Each wheel of a heavy vehicle hangs on an arm that rocks by about ±9° on a pivot, held by a hydraulic cylinder. Design the arm's plate; 96 are needed a year.

Datum: the wheel axle, x toward the pivot, y up, in the plate's middle plane.
- A reducer with a 180 mm pilot and a 250 mm flange sits on the outer face. Eight M10 screws on a 226 mm circle enter from its side.
- At (270, 10) a pivot tube passes through. It is 95 mm across, with an 89.8 mm spigot, and must become one with the plate.
- At (-30, 172) a spherical bearing, 47 mm across and 22 mm wide, takes the cylinder's fork. The fork is open 32.2 mm wide and 40 mm deep from the pin.
- The wheel bears 20 kN, 150 mm outboard of the plate and wandering 45 mm either way. The cylinder pushes with 33 kN.
- The ground lies 190 mm below the axle; keep 45 mm clear.
- The load wanders to and fro seven times in every turn of the wheel.

The wheel's load stands up to 195 mm off the plate, so the arm is mainly twisted: 20 kN x 195 mm = 3.9 kN m. I use S355 plate, 30 mm thick, the most that the fork takes with play. At the narrowest solid section, beside the tube and about 162 mm wide, the twist gives 3.9 kN m / (0.294 x 162 x 30²), or 91 MPa; 0.294 is the factor for a section 5.4 times as wide as thick.

The outline is a 135 mm radius round the axle, which leaves 55 mm to the ground. It runs in straight flanks to a 62 mm radius round the pivot. The horn ends in a 35 mm radius, inside the fork's 40 mm.

As the twist varies all the time, plain fillet welds at the tube would crack from their roots. The 90 mm seat is therefore bevelled 14 mm from both faces, so the weld goes right through.

Flame cutting suits the thickness. The three bores are then milled in one set-up, which keeps axle and horn parallel, and the M10 holes are tapped through. The pivot needs more: only 2 mm of the tube's seat is left between the bevels, and the weld pulls the tube. So the tube is bored after welding, parallel to the reducer's bore.

The part in CadQuery (millimetres):

```python
"""Swing arm. z = 0 is one face of the plate, so the datum's middle plane lies at z = 15."""

import math
import cadquery as cq

EDGE_BREAK = 0.3
ARM_T = 30
REDUCER_PILOT = 180
REDUCER_BOLT_R = 113
REDUCER_BOLTS = 8
PILOT_BORE = REDUCER_PILOT + 0.1  # middle of H10, as the mill holds it
PIVOT = (270, 10)
HORN = (-30, 172)
ARM_RING_R, ARM_BOSS_R, HORN_R, HORN_ROOT, HORN_ROOT_R = 135, 62, 35, (-58, 65), 60
TUBE_STEP_D = 90
WELD_BEVEL = 14  # on both faces of the arm, so that the tube is welded right through
BALL_D = 47
BALL_SEAT = BALL_D - 0.02  # M7
LEAD_IN = 1


def ring(radius, count, start=0):
    """The holes of a bolt circle."""
    return [(radius * math.cos(a), radius * math.sin(a)) for a in (math.radians(start + 360 * k / count) for k in range(count))]


def belt(a, ra, b, rb):
    """The corners of the straight flanks between two circles."""
    way, lean = math.atan2(b[1] - a[1], b[0] - a[0]), math.acos((ra - rb) / math.dist(a, b))
    return [(c[0] + r * math.cos(way + s * lean), c[1] + r * math.sin(way + s * lean)) for c, r, s in ((a, ra, -1), (b, rb, -1), (b, rb, 1), (a, ra, 1))]


REDUCER_HOLES = ring(REDUCER_BOLT_R, REDUCER_BOLTS, 22.5)


def rims(plate, d):
    """The edges of a round hole, on both faces of the plate."""
    return plate.edges("%CIRCLE").filter(lambda edge: math.isclose(edge.radius(), d / 2, abs_tol=1e-6))


def seat_mouth(plate):
    """The upper edge of a spherical bearing's seat."""
    return rims(plate, BALL_SEAT).edges(">Z")


def make_swing_arm():
    flanks = belt((0, 0), ARM_RING_R, PIVOT, ARM_BOSS_R)
    horn_flanks = belt(HORN_ROOT, HORN_ROOT_R, HORN, HORN_R)
    outline = (
        cq.Sketch()
        .circle(ARM_RING_R)
        .push([PIVOT])
        .circle(ARM_BOSS_R)
        .reset()
        .push([HORN])
        .circle(HORN_R)
        .reset()
        .polygon(flanks + flanks[:1])
        .polygon(horn_flanks + horn_flanks[:1])
        .clean()
    )
    arm = cq.Workplane("XY").placeSketch(outline).extrude(ARM_T)
    arm = arm.faces("|Z").edges().chamfer(EDGE_BREAK)
    arm = (
        arm.faces(">Z")
        .workplane(origin=(0, 0, 0))
        .pushPoints([(0, 0)])
        .hole(PILOT_BORE)
        .pushPoints([PIVOT])
        .hole(TUBE_STEP_D)
        .pushPoints([HORN])
        .hole(BALL_SEAT)
        .pushPoints(REDUCER_HOLES)
        .hole(10)
    )
    arm = seat_mouth(arm).chamfer(LEAD_IN)
    return rims(arm, TUBE_STEP_D).chamfer(WELD_BEVEL)


result = make_swing_arm()
```
